An autopilot must be kept from the engine's vibration in a petrol drone. Four soft rubber buffers are already placed on the deck. Your part sits on top of them and carries the autopilot.

Measured from the middle of the group, the buffers stand at x = ±53 and y = ±31 mm. Each is 15 mm across, with an M4 thread in its top. The autopilot weighs 75 g and has a flat base of 94 x 44 mm, which is centred on the same point and glued to your part. A radio stands 71 mm behind the middle, and a circuit board's edge lies 64 mm to the right; stay clear of both as the buffers sway. The bay is dry and electrically crowded, so bare metal is unwelcome. Make 40 a year.

The plate only has to hold 75 g flat, so 3 mm birch plywood is enough. It doesn't conduct, and the laser cuts outline and holes together.

At 124 x 80 mm, it reaches 9 mm past each buffer's centre. The 15 mm buffers are therefore covered with 1.5 mm to spare. Behind, the edge lies 62 mm from the middle, which leaves 9 mm to the radio for sway. To the board there are 24 mm.

The four holes are 4.5 mm for M4 screws, so the plate settles without pulling the soft buffers sideways. I leave the middle whole: the autopilot's base then has full support, and any opening would save only a few grams. The corners have an 8 mm radius, so they don't catch leads.

The model, in FreeCAD:

```python
"""Autopilot plate."""

import FreeCAD as App
import Part
from FreeCAD import Vector

PLY3 = 3
PILOT_PLATE = (124, 80)


def corners(dx, dy):
    return [(i * dx / 2, j * dy / 2) for i in (-1, 1) for j in (-1, 1)]


def plate(dx, dy, r, thick):
    """A flat piece with rounded corners, half its thickness to each side of XY."""
    piece = Part.makeBox(dx, dy, thick, Vector(-dx / 2, -dy / 2, -thick / 2))
    upright = [
        e for e in piece.Edges
        if abs(e.BoundBox.ZLength - thick) < 0.01 and abs(e.CenterOfMass.z) < 0.01
    ]
    return piece.makeFillet(r, upright)


def holes(places, d, thick):
    """Round holes through a plate, as cylinders to cut."""
    return [
        Part.makeCylinder(d / 2, thick + 2, Vector(x, y, -thick / 2 - 1))
        for x, y in places
    ]


result = plate(*PILOT_PLATE, 8, PLY3)
result = result.cut(holes(corners(PILOT_PLATE[0] - 18, PILOT_PLATE[1] - 18), 4.5, PLY3))

Part.show(result)
```
